This piece holds a valve's lever open or shut until a finger lifts it. It rides on a part of the lever that is 20 × 3 mm in section and rises outward at 50°; from the stem's axis and the underside of the lever's hub, that rise's centreline starts 17.5 mm out and 1.5 mm up, has a 9 mm padlock hole 18 mm along it, and is closed in by bends and a grip, so nothing can be threaded on. A fixed lug with its top 4.5 mm below the hub has a side face 9.6 mm from the lever's centreline, over 9.6 to 18 mm from the axis, with a floor beside it 10 mm below the hub. It must drop unaided, resist 2 N m on the lever beyond the valve's own friction, and stay down under a 6 mm shackle; 8,000 a year.

Since it can't be threaded on, it is blanked and bent from 1.5 mm 304 sheet with its wings upright, then folded closed round the lever. The seam ends up on top.

Inside it is 21.3 × 4.1 mm with 1.5 mm corner radii. These meet the lever's square edges first, which leaves about 0.3 mm of play each way. It hangs by two of these corners on the lever's upper edges, where they bear at 35° to the strip's face. On a 50° slope it slides by its weight unless friction exceeds tan 50° × cos 35° = 1.0, so it needs no spring.

The underside runs on as a tang 18.4 mm wide and 12 mm long, with 0.4 mm beside the lug. It hangs 4.7 mm below the lug's top and 0.8 mm above the floor, and lifting it 6.2 mm along the slope frees the lever.

Beside the seam the wings rise 1.5 mm and reach 1 mm over the padlock hole. A 6 mm shackle then lets the latch up by only 2 mm. The tang's root has 1.5 mm radii; I estimate that it starts to dent at about 2.5 N m, which is to be tested.

The part in OpenSCAD (millimetres):

```openscad
/*
Latch. A sleeve along -Y from its upper end, seam on top. Its wings stand upright until they are closed on the lever.

With the latch down, the origin is on the centreline of the lever's rise, 13 mm up from its start; +Y points up the rise, +Z out of the lever's top.
*/

$fn = 96;

LATCH_T = 1.5;
LATCH_W = 24.3;
LATCH_H = 7.1;
LATCH_SEAM = 0.3;
SLEEVE = 12;
TANG = 12;
TANG_W = 18.4;
TANG_ROOT_R = 1.5;
// beside the seam the wings reach up to the shackle
PEAK = 1.5;
PEAK_W = 4;
PEAK_RUN = 4;
LATCH_FLAT = LATCH_W - 4 * LATCH_T;
WING_REACH = PI / 2 * 1.5 * LATCH_T + (LATCH_FLAT - LATCH_SEAM) / 2;
closed = true;

shoulder = LATCH_H / 2 - 2 * LATCH_T; // where the upper bends begin
eps = 0.01;

module rounded_rect(size, r) {
    offset(r = r) offset(delta = -r) square(size, center = true);
}

// cross-section of the bent sheet, X across and Y up
module section() {
    difference() {
        union() {
            rounded_rect([LATCH_W, LATCH_H], 2 * LATCH_T);
            if (!closed)
                translate([-LATCH_W / 2, shoulder])
                    square([LATCH_W, WING_REACH + eps]);
        }
        rounded_rect([LATCH_W - 2 * LATCH_T, LATCH_H - 2 * LATCH_T], LATCH_T);
        if (!closed)
            translate([-LATCH_W / 2 + LATCH_T, shoulder])
                square([LATCH_W - 2 * LATCH_T, WING_REACH + 2 * eps]);
    }
}

// outline of the underside, sleeve and tang
module plan() {
    offset(r = -TANG_ROOT_R) offset(delta = TANG_ROOT_R) {
        translate([-LATCH_W / 2 - 1, -SLEEVE])
            square([LATCH_W + 2, SLEEVE]);
        translate([0, -(SLEEVE + TANG) / 2])
            rounded_rect([TANG_W, SLEEVE + TANG], LATCH_T / 2);
    }
}

// outline of one wing, from its rounded tips at x = 0
module wing(length) {
    r = LATCH_T / 2;
    hull() {
        for (y = [-SLEEVE + r, PEAK - r])
            translate([r, y]) circle(r);
        polygon([
            [PEAK_W, PEAK],
            [PEAK_W, -SLEEVE],
            [PEAK_W + PEAK_RUN, -SLEEVE],
            [PEAK_W + PEAK_RUN, 0]
        ]);
    }
    translate([PEAK_W, -SLEEVE])
        square([length - PEAK_W, SLEEVE]);
}

module wings() {
    if (closed) {
        for (side = [0, 1])
            mirror([side, 0, 0])
                translate([LATCH_SEAM / 2, 0, -eps])
                    linear_extrude(LATCH_W) wing(LATCH_W / 2);
    } else {
        translate([0, 0, shoulder + WING_REACH])
            rotate([0, 90, 0])
                linear_extrude(LATCH_W + 2, center = true)
                    wing(shoulder + WING_REACH + eps);
    }
}

intersection() {
    translate([0, PEAK + eps, 0])
        rotate([90, 0, 0])
            linear_extrude(PEAK + SLEEVE + TANG + 2 * eps) section();
    union() {
        // only the underside runs on as the tang
        translate([0, 0, -LATCH_W])
            linear_extrude(LATCH_W) plan();
        wings();
    }
}
```
